- Outer left side of a pipetting tower: a rear column with a hood that reaches forward over the work area.
- Datum: lower rear corner; u forward, z up.
- Lies on a flat frame plate, u 1.5 to 131.5, z 0 to 613.5.
- M4 screws come through that plate at (u, z) = (15, 154), (55, 399), (15, 584) and (110, 584), and stand 5.3 mm proud.
- The hood's front is a 6 mm bezel whose outer face runs from u 295, z 348 to u 267, z 615. Along each side it has a tongue 3 mm thick, 3 mm proud and 220 mm long, flush with its rear face.
- Ahead of u 137, everything below z 300 stays open for labware and hands.
- Visible, touched, and wiped with 70 % ethanol.
- 300 a year.

At 300 a year a mould this large hardly pays, so the cover is milled from 12 mm ABS V0 and painted.

Its outline follows column and hood in one piece, 295 mm deep and 615 mm high. The inner corner under the hood has an R22, which a cutter leaves easily and which spreads the stress where the hood hangs from the column. A 4 mm chamfer runs round the outer face.

Screws from inside keep the outside clean. Each meets an M4 insert set hot into a 5 mm hole, 7.5 mm deep, so 4.5 mm of plastic remain in front of it.

The hood overhangs the frame by 163 mm. A groove 3.4 mm wide and 3.5 mm deep takes the bezel's tongue, so cover and bezel steady each other without visible screws. It is 225 mm long, 5 mm more than the tongue.

The model, in FreeCAD:

```python
"""Left cover.

The origin lies in the plane of the inner face, level with the lower edge and 205 mm ahead of the rear corner.
y points to the rear, so u = 205 - y; the solid's z is as in the brief, and the outer face is at x = -12.
HEIGHT, CHIN_Z, THROAT_Z and the z in INSERTS and corners count from the bench, so they are BASE_TOP = 61 mm more.
"""

import math
import FreeCAD as App
import Part
from FreeCAD import Vector

FOOT_H = 10
BASE_H = 51
BASE_TOP = FOOT_H + BASE_H
COVER_T, COVER_CHAMFER, HEIGHT = 12, 4, 676
COLUMN_Y, BACK_Y = 68, 205
CHIN_Y, CHIN_Z, THROAT_Z, LEAN = -90, 409, 381, 6
BROW_Y = CHIN_Y + (HEIGHT - CHIN_Z) * math.tan(math.radians(LEAN))
BEZEL_L = 268
BEZEL_T = 6
TONGUE = 3
TONGUE_L = 220
BEZEL = App.Placement(Vector(0, CHIN_Y, CHIN_Z - BASE_TOP), App.Rotation(Vector(1, 0, 0), 90 - LEAN))
INSERTS = [(190, 215), (150, 460), (190, 645), (95, 645)]

corners = [((COLUMN_Y, BASE_TOP), 0), ((BACK_Y, BASE_TOP), 8), ((BACK_Y, HEIGHT), 5), ((BROW_Y, HEIGHT), 8), ((CHIN_Y, CHIN_Z), 10), ((COLUMN_Y, THROAT_Z), 22)]
points = [Vector(0, y, z - BASE_TOP) for (y, z), _ in corners]
outline = Part.Face(Part.makePolygon(points + points[:1]))
cover = outline.extrude(Vector(-COVER_T, 0, 0))
for point, (_, r) in zip(points[1:], corners[1:]):
    middle = point + Vector(-COVER_T / 2, 0, 0)
    cover = cover.makeFillet(r, [e for e in cover.Edges if (e.CenterOfMass - middle).Length < 0.01])
rim = [e for e in cover.Edges if e.CenterOfMass.x < -COVER_T + 0.01]
cover = cover.makeChamfer(COVER_CHAMFER, rim)

# takes the bezel's tongue
r = (TONGUE + 0.4) / 2
a = (TONGUE_L + 5) / 2 - r
slot = Part.Wire([
    Part.LineSegment(Vector(0, -a, -r), Vector(0, a, -r)).toShape(),
    Part.Arc(Vector(0, a, -r), Vector(0, a + r, 0), Vector(0, a, r)).toShape(),
    Part.LineSegment(Vector(0, a, r), Vector(0, -a, r)).toShape(),
    Part.Arc(Vector(0, -a, r), Vector(0, -a - r, 0), Vector(0, -a, -r)).toShape(),
])
groove = Part.Face(slot).extrude(Vector(-(TONGUE + 0.5), 0, 0))
groove.Placement = BEZEL * App.Placement(Vector(0, BEZEL_L / 2, TONGUE / 2 - BEZEL_T), App.Rotation())
cover = cover.cut(groove)

for y, z in INSERTS:
    cover = cover.cut(Part.makeCylinder(5 / 2, 7.5, Vector(0, y, z - BASE_TOP), Vector(-1, 0, 0)))

result = cover
Part.show(result)
```
